Two equal bushes, one from each side, turn the end of a thin-walled rod into an eye for a bracket pin. That makes 60,000 a year.

All distances are from the rod's axis.
- Rod: 25 mm outside, 20 mm inside, with a 15 mm cross hole. The hole's outer mouths are chamfered out to about 17.5 mm diameter.
- Pin: 10 mm, along the cross hole, through both bushes.
- Bracket: 33 mm wide inside, so each side has 16.5 mm.
- The rod ends 18 mm from the pin's axis. A 19.7 mm plug in it has a 15.3 mm cross hole, and the bushes must hold it there.
- Load on each bush: 3750 N, square to the pin, while the pin turns slowly.
- The bushes must stay in place without the pin and cover the chamfers.

A thin rod wall would wear quickly on a bare pin, so the bush spreads the load along it. The pin has 11.5 mm of length in each bush: 3750 / (10 x 11.5) = 33 MPa.

The shape has a saddle on one side and a flat face on the other, which die casting in zinc gives without milling. Only the 10.1 mm hole is reamed. The shank is 15.08 mm where it sits in the rod's wall, a press fit, and tapers slightly toward its inner end to start easily. It reaches into the plug to hold it, and stops 4.5 mm from the axis, so the two never meet.

The 22.5 mm flange fits the rod's curve, covers the chamfer and stops the bush at the right depth. Its face lies 16 mm out, which leaves 0.5 mm to the bracket on each side. The saddle's tips are rounded off.

The model, in CadQuery:

```python
"""Eye bush."""

import math
import cadquery as cq

PIN_HOLE = 10.1  # for 10 mm clevis pins, ISO 2341
LEAD_IN = 0.5
FORK_DRAFT = 0.9
ROD_D = 25
EYE_D, EYE_WIDTH, EYE_TIP, EYE_TIP_R, EYE_EDGE, EYE_DRAFT = 22.5, 32, 6.8, 15, 0.6, 1.5
EYE_SHANK_D, EYE_SHANK_END, EYE_LAND, EYE_PRESS = 15, 4.5, 3, 0.08


def tan(degrees):
    return math.tan(math.radians(degrees))


def round_piece(points):
    """A round piece about z, from the (radius, z) points of half its section."""
    return cq.Workplane("XZ").polyline(points).close().revolve(360, (0, 0, 0), (0, 1, 0))


def eye_bush_casting():
    """Along z, from the rod's axis; the rod lies along x."""
    face, flange, shank = EYE_WIDTH / 2, EYE_D / 2, (EYE_SHANK_D + EYE_PRESS) / 2
    saddle = cq.Workplane("YZ").circle(ROD_D / 2).extrude(EYE_D, both=True)
    tips = cq.Workplane("XZ").center(0, EYE_TIP + EYE_TIP_R).circle(EYE_TIP_R).extrude(EYE_D, both=True)
    nose, land = EYE_SHANK_END + 2, ROD_D / 2 - EYE_LAND  # of the shank
    return (
        round_piece([(0, 0), (flange - face * tan(EYE_DRAFT), 0), (flange, face - EYE_EDGE), (flange - EYE_EDGE, face), (0, face)])
        .cut(saddle)
        .intersect(tips)  # its tips are round
        .union(round_piece([(0, EYE_SHANK_END), (shank - LEAD_IN, EYE_SHANK_END), (shank - (land - nose) * tan(FORK_DRAFT), nose), (shank, land), (shank, face), (0, face)]))
    )


result = eye_bush_casting().cut(cq.Workplane("XY").circle(PIN_HOLE / 2).extrude(EYE_WIDTH))
```
